- Fixes the direction in which a valve points after it has been screwed part-way into a pressure vessel. It does no sealing.
- The valve's threaded tail is G1/4 (13.16 mm, pitch 1.337 mm) and passes through this part into the vessel.
- Datum: a flat 22 mm spot face on the vessel, sunk 1 mm below the crown of its 114 mm cylinder.
- The underside of the valve is at least 8 mm above that face. The part must be able to back off while the valve is aimed, and a spanner must reach it from the side.
- A hand on the knob can put 3 N·m on the valve, about the tail's own axis.
- Splashes of ethanol and acetone; 5 to 40 °C.
- 360 a year, three in each product.

To hold 3 N·m, friction has to act both in the thread and under the nut. At a coefficient of 0.15 and radii that add up to about 14 mm, that takes a pull of 3/(0.15 × 0.014) = 1.4 kN.

Four millimetres of thickness give three turns of thread. Shear in them is 1,430/(0.75 × π × 11.8 × 4) = 13 MPa, so a full-height nut would add nothing. The thin nut also leaves 4 mm to back off while the valve is turned.

It is made from 18 mm hexagon brass bar: turned, drilled, tapped, chamfered and parted off. Turning trims the corners from 20.8 to 20 mm, which clears the rim of the 22 mm spot face by 1 mm all round. Since the face lies only 1 mm deep, about 3 mm of the flats stand above the cylinder for the spanner.

The part in build123d (millimetres):

```python
"""Locknut."""

from collections import namedtuple
from build123d import *

Thread = namedtuple("Thread", "name d pitch core")
G14 = Thread("G1/4", 13.16, 1.337, 11.8)  # ISO 228
EDGE = 0.5
LOCKNUT_AF, LOCKNUT_D, LOCKNUT_T = 18, 20, 4
CUT = Mode.SUBTRACT


def barrel(d, z0, z1, edge=EDGE):
    """The outline of a cylinder with both edges chamfered."""
    return [(d - 2 * edge, z0), (d, z0 + edge), (d, z1 - edge), (d - 2 * edge, z1)]


def turned(outline, mode=Mode.ADD):
    """Revolves an outline of (diameter, z) about z."""
    with BuildSketch(Plane.XZ) as section:
        Polygon((0, outline[0][1]), *[(d / 2, z) for d, z in outline], (0, outline[-1][1]), align=None)
    revolve(section.sketch.faces(), Axis.Z, mode=mode)


def flats(across, sides, z0, z1):
    """Cuts spanner flats on a turned piece; one of them faces +y."""
    with BuildSketch(Plane.XY.offset(z0)) as waste:
        Circle(across)
        RegularPolygon(across / 2, sides, major_radius=False, rotation=90 + 180 / sides, mode=CUT)
    extrude(waste.sketch, z1 - z0, mode=CUT)


with BuildPart() as nut:
    turned(barrel(LOCKNUT_D, 0, LOCKNUT_T, 1))
    flats(LOCKNUT_AF, 6, 0, LOCKNUT_T)
    Hole(G14.d / 2)

result = nut.part
```
